- Covers the rear of the lower bay of a benchtop plasma cleaner and lets the RF generator's warm air out.
- Measured from the middle of the frame opening, which is 550 x 162.5. The outer face lies flush with the frame.
- Four M4 posts stand 15 inside the opening's edges, their ends 1.2 behind the face. The corner plates that carry them lie 11.2 behind it.
- The generator's fan blows toward the panel from about 168 away, on the upright middle line and 16 below the middle. It moves 64 m3/h unobstructed, through a ring of 76 outside and 35 inside.
- An earth tab sits on the inside, 200 to one side and 36 below the middle.
- There are mains plugs behind it: no finger may get in, and service must be able to take the panel off with a tool.
- 200 a year.

The panel must pass the fan's air but no finger. I make it a shallow tray in 1.2 DC01, laser cut, bent and powder coated, with slots cut in the same pass as the outline.

- **Slots:** 63 of 30 x 4, in nine rows of seven. Together they open 63 x 117 = 7,400 mm², twice the fan's own ring of about 3,600 mm². At 64 m3/h the air leaves at about 2.4 m/s, so the panel holds it back little.
- **Width of 4:** too narrow for a finger.
- **Field:** 258 wide, which leaves plain sheet at the sides for the earth tab.
- **Outline:** 547 x 159.5, so there is a gap of 1.5 to the frame. The 10 flanges stiffen the sheet and clear the corner plates by 1.2.
- **Fixing:** four 5 holes for M4 screws, with room for the welded frame's errors. Four screws free the panel for service.

The part in CadQuery (millimetres):

```python
"""Rear panel. The lower rear panel lets the generator's air out"""

import math

import cadquery as cq

WIDTH = 600
BASE_Z, CROSS_Z = 30, 230  # the frame's underside; the cross rail's middle
TUBE = 25
BAY_W = WIDTH - 2 * TUBE
FLOOR_Z = BASE_Z + TUBE
LOWER_H = CROSS_Z - TUBE / 2 - FLOOR_Z
SHEET = 1.2
SCREW_INSET = 15
GAP, PANEL_FLANGE = 1.5, 10
PANEL_HOLE = 5  # wide for M4, as the standoffs sit in a weldment
VENT_L = 30
VENT_W = 4


def lip(plane, start, length, t=SHEET, high=PANEL_FLANGE):
    """A flange of this outside height, folded down from the sheet's edge at start."""
    bend = 2 * t
    s = math.sqrt(0.5)
    return (
        cq.Workplane(plane)
        .moveTo(start, 0)
        .threePointArc((start + bend * s, bend * s - bend), (start + bend, -bend))
        .lineTo(start + bend, -high)
        .lineTo(start + t, -high)
        .lineTo(start + t, -bend)
        .threePointArc((start + t * s, t * s - bend), (start, -t))
        .close()
        .extrude(length / 2, both=True)
    )


def panel(w, h):
    """A shallow tray for an opening of w x h. The lands that lie on the standoffs are left bare of paint, which bonds it to the frame."""
    flat_w = w - 2 * GAP - 4 * SHEET
    flat_h = h - 2 * GAP - 4 * SHEET
    east = lip("XZ", flat_w / 2, flat_h)
    north = lip("YZ", flat_h / 2, flat_w)
    return (
        cq.Workplane("XY", origin=(0, 0, -SHEET))
        .box(flat_w, flat_h, SHEET, centered=(True, True, False))
        .union(east)
        .union(east.mirror("YZ"))
        .union(north)
        .union(north.mirror("XZ"))
    )


rear = (
    panel(BAY_W, LOWER_H)
    .rarray(BAY_W - 2 * SCREW_INSET, LOWER_H - 2 * SCREW_INSET, 2, 2)
    .circle(PANEL_HOLE / 2)
    .cutBlind(SHEET)
    .rarray(VENT_L + 8, 11, 7, 9)
    .slot2D(VENT_L, VENT_W)
    .cutBlind(SHEET)
)

result = rear
```
